- Roofs a quadcopter's battery bay, carries the flight board above it and holds the bay's electrical plug.
- Datum: craft's middle x = 0; y rearwards; z up from the ground.
- Chassis: four bosses, 3.6 mm across, tops at z 55.8, at (±17, -9) and (±17, 24).
- Flight board: level, underside z 57.2, 1 mm thick. 2.2 mm holes above the bosses, for 1.7 x 8 mm screws; 1.8 mm locating holes at (17, -13.5) and (-17, 28.5).
- Battery room: 27.5 mm wide. Its roof rises forwards at 20° from (y 38.3, z 31.3) to its front end at (y -24.8, z 54.2).
- Plug: snaps into a 1.4 mm wall square to the slope at that front end, through a 10.5 x 5.5 mm window centred 6 mm below the roof. Its leads leave forwards. Allow 15 N when the battery is pushed home.
- 0 to 40 °C, dry.
- Quantity: 60,000 a year.

The board is level and the battery slopes by 20°, so a flat plate cannot serve both. I make a trough in ABS with 1 mm walls: its floor follows the battery's roof, and its sides rise to four pads under the board. It is open at the top and both ends, which lets it draw straight. The plug's leads pass in front of it.

Each pad thickens to 2 mm round its screw, with a 3.8 mm recess, 0.6 mm deep, that drops over a chassis boss. The deck is thus located before the screws go in; they pass through board and deck together. Two 1.5 mm pins, diagonally apart, place the board.

The plug's wall hangs from the front of the floor. Taken as held only there, 15 N x 6 mm over 9.8 mm³ gives 9 MPa in the wall. The 1 mm floor is the weaker: 15 N x 6.5 mm over 5 mm³ gives about 20 MPa, half of the 40 MPa or so at which ABS yields. Triangular skirts, 13 mm long at the top, brace it at both sides and guide the battery's nose onto the plug. The floor also has a 19 x 36 mm window.

The part in CadQuery (millimetres):

```python
"""Battery deck."""

import math
import cadquery as cq

WALL = 1.0
DRAFT, RIB_DRAFT, SHUT_OFF = 1.0, 0.7, 3.5  # degrees: walls, ribs, and edges where the mould halves meet
LEAD_IN = 0.3  # at the tips of pins
SIDES = (1, -1)
SCREW_CLEAR = 2.0
BOSS_D = 3.6
HEEL, PACK_SLOPE = (16.2, 31.3, 12), 20
PACK_W = 27
PACK_H = 19
PACK_L = 66
PACK_GAP = 0.25
PACK_Z, BAY_END = WALL + PACK_GAP, -PACK_L - 1.2
PACK_TOP, PACK_SPLIT = PACK_Z + PACK_H, 17.5
PLUG_WINDOW = (10.5, 5.5)
PLUG_Z = PACK_SPLIT - 3
BOARD_Z, BOARD_T, DECK_Z = 57.2, 1, 55.2
BOARD_TOP = BOARD_Z + BOARD_T
BOARD_HOLES = [(s * 17, y) for y in (-9, 24) for s in SIDES]
BOARD_PINS = [(17, -13.5), (-17, 28.5)]
DOWEL_D = 1.5
DECK_X, DECK_REAR_Y, DECK_WINDOW, STOP_T, STOP_FOOT, DECK_SKIRT_L, DECK_SPIGOT = 14.95, 30, (19, 36), 1.4, 8.5, 13, 0.6
PACK_PLACE = cq.Location((0, *HEEL[1:]), (1, 0, 0), -PACK_SLOPE)


def tan(degrees):
    return math.tan(math.radians(degrees))


def dowel(tip, length, d=DOWEL_D):
    """A locating pin with a lead-in at its tip."""
    pin = cq.Solid.makeCone(d / 2, d / 2 + length * tan(RIB_DRAFT), length, cq.Vector(*tip), cq.Vector(0, 0, -1))
    return cq.Workplane(obj=pin).faces(">Z").edges().chamfer(LEAD_IN)


def offset(plane, distance):
    """The plane moved along its normal."""
    return cq.Workplane(plane).workplane(offset=distance).plane


def both_sides(plane):
    o, n = plane.origin, plane.zDir
    return [cq.Plane((s * o.x, o.y, o.z), (0, 1, 0), (s * n.x, n.y, n.z)) for s in SIDES]


def faceted(planes, wall=0):
    """What lies behind all these planes, each moved in by the wall."""
    body = cq.Workplane("XY", origin=(0, 0, 35)).box(70, 170, 80)
    for plane in planes:
        body = body.cut(cq.Workplane(offset(plane, -wall)).rect(500, 500).extrude(300))
    return body


DECK_REAR = cq.Plane((0, DECK_REAR_Y, DECK_Z), (1, 0, 0), (0, 1, -tan(SHUT_OFF)))


def pack_plane(y, z, normal):
    """A plane across the craft, given in the pack's frame."""
    return cq.Plane(PACK_PLACE * cq.Plane((0, y, z), (1, 0, 0), (0, *normal)).location)


DECK_SIDES = both_sides(cq.Plane((DECK_X, 0, DECK_Z), (0, 1, 0), (1, 0, -tan(DRAFT))))
BAY_ROOF = PACK_TOP + PACK_GAP


def deck_trough(wall=0):
    """The sloping trough between battery and flight board, or the room in it."""
    top = cq.Plane((0, 0, DECK_Z + WALL + 3 * wall), (1, 0, 0), (0, 0, 1))
    return faceted([pack_plane(0, BAY_ROOF, (0, -1)), pack_plane(BAY_END - STOP_T - 3 * wall, 0, (-1, 0)), *DECK_SIDES,
                    offset(DECK_REAR, 3 * wall), top], wall)


def deck_stop():
    """The wall that carries the bay plug, and the two skirts that brace it and guide the pack's nose."""
    roof = pack_plane(0, BAY_ROOF, (0, 1))
    cheek = cq.Plane((PACK_W / 2 + PACK_GAP, 0, DECK_Z), (0, 1, 0), (1, 0, tan(0.5)))
    stop = faceted([offset(roof, WALL / 2), pack_plane(BAY_END - STOP_T, 0, (-1, 0)), pack_plane(0, STOP_FOOT, (0, -1)), *DECK_SIDES,
                    pack_plane(BAY_END + 1, STOP_FOOT, (BAY_ROOF - STOP_FOOT, 1 - DECK_SKIRT_L))])
    room = faceted([roof, pack_plane(BAY_END, 0, (-1, 0)), *both_sides(cheek)])
    window = cq.Workplane(pack_plane(BAY_END, PLUG_Z, (0, 1))).box(PLUG_WINDOW[0], 6, PLUG_WINDOW[1])
    return stop.cut(room).cut(window)


def make_battery_deck():
    pads = (
        cq.Workplane("XY", origin=(0, 0, DECK_Z))
        .pushPoints([(math.copysign(abs(x) - 0.9, x), y + math.copysign(1.3, y)) for x, y in BOARD_HOLES])
        .rect(7.8, 8.6)
        .extrude(WALL)
        .edges("|Z")
        .fillet(1.5)
    )
    window = (
        cq.Workplane("XY")
        .center(0, sum(y for _, y in BOARD_HOLES) / len(BOARD_HOLES))
        .rect(*DECK_WINDOW)
        .extrude(DECK_Z)
        .edges("|Z")
        .fillet(3)
    )
    deck = deck_trough().union(deck_stop()).union(pads).cut(deck_trough(WALL)).cut(window)

    # Spacers under the board, seats for the tips of the chassis's bosses, and the pins that locate the board
    holes = cq.Workplane("XY", origin=(0, 0, DECK_Z)).pushPoints(BOARD_HOLES)
    deck = (
        deck.union(holes.circle(2.6).extrude(BOARD_Z - DECK_Z))
        .cut(holes.circle(BOSS_D / 2 + 0.1).extrude(DECK_SPIGOT))
        .cut(holes.circle(SCREW_CLEAR / 2).extrude(4, both=True))
    )
    for x, y in BOARD_PINS:
        deck = deck.union(dowel((x, y, BOARD_TOP + LEAD_IN), BOARD_TOP - DECK_Z - WALL / 2))
    return deck


result = make_battery_deck()
```
